- Hangs a roll gripper from the tip of a balancing arm and lets it turn about a vertical axis.
- Heights are from the arm's underside, up positive.
- Two tapered bearings, bore 50 mm, fill 0 to 20 and 80 to 100 mm. Their inner corners allow a fillet of at most 1 mm.
- A tab washer with a 6 mm tab and an M50 × 1.5 locknut, 11 mm thick, go on top.
- A lip seal for a 60 mm shaft sits from −10 to −2 mm. The housing ends at −10 mm.
- Below −37 mm come a 7.5 mm brake disc and a 20 mm post flange, bored 63 mm, with six M8 threads on 100 mm.
- Load: 3.5 kN pull and 1.5 kN m bending.
- 200 a year.

Everything under the arm hangs on this one piece, so shaft and flange are turned from a single bar and there is no joint between them to fail. The journal at the lower bearing sees 1,500,000 / 12,270 = 122 MPa before the notch effect. That calls for quenched and tempered 42CrMo4 and a ground fillet of R1, the most that the bearing's corner allows.

A 60 mm land below the shoulder runs in the seal. The flange is 116 mm across and 14 mm thick. Its 62.9 mm pilot is 16 mm high, so it passes through the disc and still enters the post by 8.5 mm.

Only 13 mm is left between flange and housing. The six hexagon bolts are therefore put in before the spindle goes into the arm, and a spanner turns them from the side. On top, a slot 3 mm deep takes the washer's tab, so the nut can't unscrew.

CAD program (FreeCAD, mm):

```python
"""Swivel spindle."""

import math

import FreeCAD as App
import Part
from FreeCAD import Vector

SLIP = 0.1
LEAD = 1
CLEAR = {4: 4.5, 5: 5.5, 6: 6.6, 8: 9, 10: 11, 12: 13.5, 16: 17.5}
SWIVEL_BEARING = (50, 80, 20, 15.5)
SWIVEL_SEAL = (60, 80, 8)
SWIVEL_WASHER = (50.2, 74, 1.25, 6)
TAB_DEPTH = 3
TAB_SLOT_L = 23
DISC_DROP = 37
SWIVEL_CUPS, SWIVEL_SPINDLE_END = (20, 80), 116
SWIVEL_FILLET = 1  # at the journal's shoulder, within the cone's corner
TOOL_FLANGE_D, TOOL_FLANGE_T, TOOL_PCD, TOOL_SCREWS, TOOL_PILOT_D, TOOL_PILOT_H = 116, 14, 100, 6, 63, 16
UP = Vector(0, 0, 1)


def half(points):
    """The edges through points (radius, z) of a round piece's half section."""
    return Part.makePolygon([Vector(r, 0, z) for r, z in points]).Edges


def circle_of(pcd, count, z=0, start=0):
    angles = [math.radians(start + 360 * k / count) for k in range(count)]
    return [Vector(pcd / 2 * math.cos(a), pcd / 2 * math.sin(a), z) for a in angles]


def tab_slot(end, d, washer):
    """The cutter of the slot for the washer's tab, round at its lower end."""
    x, r = d / 2 - TAB_DEPTH, washer[3] / 2
    bottom, top = end - TAB_SLOT_L, end + TAB_SLOT_L
    a, b = Vector(x, -r, bottom + r), Vector(x, r, bottom + r)
    c, e = Vector(x, r, top), Vector(x, -r, top)
    arc = Part.Arc(a, Vector(x, 0, bottom), b).toShape()
    slot = Part.Wire([arc] + Part.makePolygon([b, c, e, a]).Edges)
    return Part.Face(slot).extrude(Vector(d, 0, 0))


def threaded_end(d, pitch, seat_end, end):
    """From a bearing's seat: a relief under the ring's edge, the locknut's thread and its chamfer."""
    way, root = (1 if end > seat_end else -1), d / 2 - 0.75 * pitch
    return [(d / 2, seat_end - 3 * way), (root, seat_end - 3 * way), (root, seat_end + way), (d / 2, seat_end + way), (d / 2, end - 0.75 * pitch * way), (root, end)]


SWIVEL_SHOULDER, SWIVEL_WASHER_Z = SWIVEL_CUPS[0] - SWIVEL_BEARING[2], SWIVEL_CUPS[1] + SWIVEL_BEARING[2]

pilot, rim, land, seat = (TOOL_PILOT_D - SLIP) / 2, TOOL_FLANGE_D / 2, SWIVEL_SEAL[0] / 2, SWIVEL_BEARING[0] / 2
low, face, back = -DISC_DROP - TOOL_PILOT_H, -DISC_DROP, TOOL_FLANGE_T - DISC_DROP
TOOL_HOLES = circle_of(TOOL_PCD, TOOL_SCREWS, z=face - 1, start=30)

flange = half([(0, low), (pilot - LEAD, low), (pilot, low + LEAD), (pilot, face), (rim - LEAD, face), (rim, face + LEAD), (rim, back - LEAD), (rim - LEAD, back),
               (land + 3, back), (land, back + 3), (land, SWIVEL_SHOULDER - 2), (land - LEAD, SWIVEL_SHOULDER), (seat + SWIVEL_FILLET, SWIVEL_SHOULDER)])
bend = SWIVEL_FILLET * (1 - math.sqrt(0.5))
shoulder = Part.Arc(Vector(seat + SWIVEL_FILLET, 0, SWIVEL_SHOULDER),
                    Vector(seat + bend, 0, SWIVEL_SHOULDER + bend),
                    Vector(seat, 0, SWIVEL_SHOULDER + SWIVEL_FILLET)).toShape()
journal = half([(seat, SWIVEL_SHOULDER + SWIVEL_FILLET),
                *threaded_end(2 * seat, 1.5, SWIVEL_WASHER_Z, SWIVEL_SPINDLE_END), (0, SWIVEL_SPINDLE_END), (0, low)])

section = Part.Face(Part.Wire(flange + [shoulder] + journal))
spindle = section.revolve(Vector(0, 0, 0), UP, 360)
spindle = spindle.cut(tab_slot(SWIVEL_SPINDLE_END, 2 * seat, SWIVEL_WASHER))
for hole in TOOL_HOLES:
    spindle = spindle.cut(Part.makeCylinder(CLEAR[8] / 2, TOOL_FLANGE_T + 2, hole, UP))

result = spindle
Part.show(result)
```
